Link from shoulder servo to elbow on a classroom robot's left side; 100 a year. Datum: shoulder axis at the servo horn's outer face; x outward, z up, arm hanging.

- Horn: two arms reaching 16, hub 7.2, tips 4.2 wide, 1.5 thick, with 2.1 screw holes 7.7 from the axis. A screw with a 4 mm head on the axis holds it to the servo and is driven from outside, through this part.
- The arm turns 180° through a cover slot 10 wide at x 11.7 to 13.7. Inside the cover, stay within radius 14 of the axis.
- Elbow: centre x 33.9, z -40.9, axis tilted 16° up outward. The forearm's tongue is 4.5 thick with an 11.6 eye and a 9 wide neck. An O-ring of 2 mm cord lies 1.2 deep in each side and must be squeezed to 1.5. The pivot is a 2 x 10 tapping screw through a 2.3 hole in the eye.
- The elbow swings 75° each way, then stops.
- Torque: 0.16 N m at stall.

A hollow spindle answers the shoulder. It is 9 across, so it runs in the cover's slot with 0.5 mm to spare, and its 4.6 bore lets the axis screw and driver through. At the horn it carries a flange 26 x 10.5 with a pocket 1.7 deep and two pilots for the horn's screws. Stall torque puts only about 1.2 MPa of shear on the spindle.

Outside the cover a 19.5 hub turns the load into a 9 mm rod toward the elbow. The rod ends in a fork 13 wide. Its gap is 5.1, which leaves 0.3 beside the tongue and squeezes each ring to 1.5. Chamfers of 0.7 lead the rings in. The fork's root is cut for the forearm at 75° each way, and its two ends are the stops. The pivot screw is sunk 2.75 into the outer cheek and threads into the inner one.

PLA is printed lying down, so that spindle, rod and fork run along the layers.

CAD program (OpenSCAD, mm):

```openscad
// Left upper arm. Origin: on the shoulder axis inside the hub, 22.2 outward of the brief's datum at the horn's outer face; x points outward and the arm hangs down.

$fn = 96;
eps = 0.01;

WALL = 2;  // added to the flange's length
SLIDE_FIT = 0.2;  // a side
SERVO_X = 25.8;  // underside of the shoulder servo's ears, from the robot's middle, as is HUB_X
HUB_X = 63;
HUB_D = 19.5;
HUB_IN = 7.5;
HUB_OUT = 8.5;
HUB_R_IN = 3;
HUB_R_OUT = 5.5;
SPINDLE_D = 9;
FLANGE_L = 24;
FLANGE_W = 10.5;
FLANGE_T = 5.5;
SPLAY = 16;
UPPER_ARM_L = 42.5;
ROD_D = 9;
KNUCKLE_W = 13;
KNUCKLE_R = 6.3;
KNUCKLE_TOP = 7.5;
KNUCKLE_EDGE = 1;
TONGUE_T = 4.5;
TONGUE_EYE_D = 11.6;
FORK_PLAY = 0.3;
FORK_LEAD_IN = 0.7;
ELBOW_SWING = 75;  // each way from straight
ELBOW_SINK = 2.75;
PILOT_D = 1.6;
CLEAR_D = 2.3;
DRIVER_D = 4.6;
SHORT = 6;
TIP_ROOM = 0.8;
SERVO_UP = 6.8;
COLLAR_H = 4;
SPLINE_H = 3;
SPLINE_TOP = SERVO_UP + COLLAR_H + SPLINE_H;
HORN_T = 1.5;
HORN_HUB_D = 7.2;
HORN_TIP_D = 4.2;
HORN_SINK = 1.7;
LONG_HORN = 16;
HORN_SCREW_R = 7.7;
HORN_TOP = SPLINE_TOP + 1.2;

horn = SERVO_X + HORN_TOP - HUB_X;

module horn_outline(reach, grow = 0) {
    tip = reach - HORN_TIP_D / 2;
    root = HORN_HUB_D * 0.4 + grow;
    end = HORN_TIP_D / 2 + grow;
    circle(HORN_HUB_D / 2 + grow);
    polygon([[0, -root], [tip, -end], [tip, end], [0, root], [-tip, end], [-tip, -end]]);
    for (x = [-tip, tip])
        translate([x, 0]) circle(end);
}

// What a horn takes out of the piece that it drives: its pocket, two pilots and the way to the spindle screw.
module horn_seat(screw_length, bore) {
    translate([0, 0, -HORN_SINK - eps])
        linear_extrude(HORN_SINK + eps) horn_outline(LONG_HORN, SLIDE_FIT);
    for (x = [-HORN_SCREW_R, HORN_SCREW_R])
        translate([x, 0, -eps])
            cylinder(d = PILOT_D, h = screw_length - HORN_T + 2 * TIP_ROOM + eps);
    translate([0, 0, -eps]) cylinder(d = DRIVER_D, h = bore + 2 * eps);
}

// z along the forearm's side of the rod, pointing back up to the shoulder
module at_elbow() {
    rotate([0, -SPLAY, 0]) translate([0, 0, -UPPER_ARM_L]) children();
}

// z along the elbow's axis, y up the rod
module at_hinge() {
    at_elbow() rotate([90, 0, 90]) children();
}

module knuckle() {
    r = KNUCKLE_R - KNUCKLE_EDGE;
    hull()
        for (z = [-1, 1] * (KNUCKLE_W / 2 - KNUCKLE_EDGE))
            translate([0, 0, z]) {
                rotate_extrude() translate([r, 0]) circle(KNUCKLE_EDGE);
                for (x = [-r, r])
                    translate([x, KNUCKLE_TOP - KNUCKLE_EDGE, 0]) sphere(KNUCKLE_EDGE);
            }
}

module hub() {
    rotate([0, 90, 0]) rotate_extrude() {
        intersection() {
            hull() {
                translate([HUB_D / 2 - HUB_R_OUT, HUB_OUT - HUB_R_OUT]) circle(HUB_R_OUT);
                translate([HUB_D / 2 - HUB_R_IN, HUB_R_IN - HUB_IN]) circle(HUB_R_IN);
                translate([0, -HUB_IN]) square([HUB_D / 2 - HUB_R_OUT, HUB_IN + HUB_OUT]);
            }
            translate([0, -HUB_IN]) square([HUB_D / 2, HUB_IN + HUB_OUT]);
        }
        translate([0, horn]) square([SPINDLE_D / 2, -horn]);
    }
}

// flange for the horn
module flange() {
    x = (FLANGE_L + WALL - FLANGE_W) / 2;
    translate([horn - HORN_SINK, 0, 0]) rotate([0, 90, 0])
        linear_extrude(FLANGE_T + HORN_SINK)
            hull() {
                translate([-x, 0]) circle(d = FLANGE_W);
                translate([x, 0]) circle(d = FLANGE_W);
            }
}

// fork; the two ends of its root are the elbow's stops
module fork() {
    cheek = TONGUE_T / 2 + FORK_PLAY;
    difference() {
        linear_extrude(2 * (cheek + FORK_LEAD_IN + eps), center = true) {
            circle(TONGUE_EYE_D / 2 + SLIDE_FIT);
            for (bend = [-ELBOW_SWING, 0, ELBOW_SWING])
                rotate(bend) translate([-ROD_D / 2, -2 * KNUCKLE_R])
                    square([ROD_D, 2 * KNUCKLE_R]);
        }
        // the cheeks, with a lead-in around their rims
        for (side = [0, 1])
            mirror([0, 0, side]) translate([0, 0, cheek])
                hull()
                    for (y = [0, KNUCKLE_TOP])
                        translate([0, y, 0])
                            cylinder(r1 = KNUCKLE_R - FORK_LEAD_IN, r2 = KNUCKLE_R + 1, h = FORK_LEAD_IN + 1);
    }
}

module elbow_screw() {
    translate([0, 0, KNUCKLE_W / 2 - ELBOW_SINK]) cylinder(d = DRIVER_D, h = ELBOW_SINK + eps);
    cylinder(d = CLEAR_D, h = KNUCKLE_W / 2);
    cylinder(d = PILOT_D, h = KNUCKLE_W + 2 * eps, center = true);
}

difference() {
    union() {
        hub();
        flange();
        at_elbow() translate([0, 0, KNUCKLE_TOP - 1])
            cylinder(d = ROD_D, h = UPPER_ARM_L - KNUCKLE_TOP - 2);
        at_hinge() knuckle();
    }
    at_hinge() {
        fork();
        elbow_screw();
    }
    translate([horn, 0, 0]) rotate([0, 90, 0]) horn_seat(SHORT, HUB_OUT - horn);
}
```
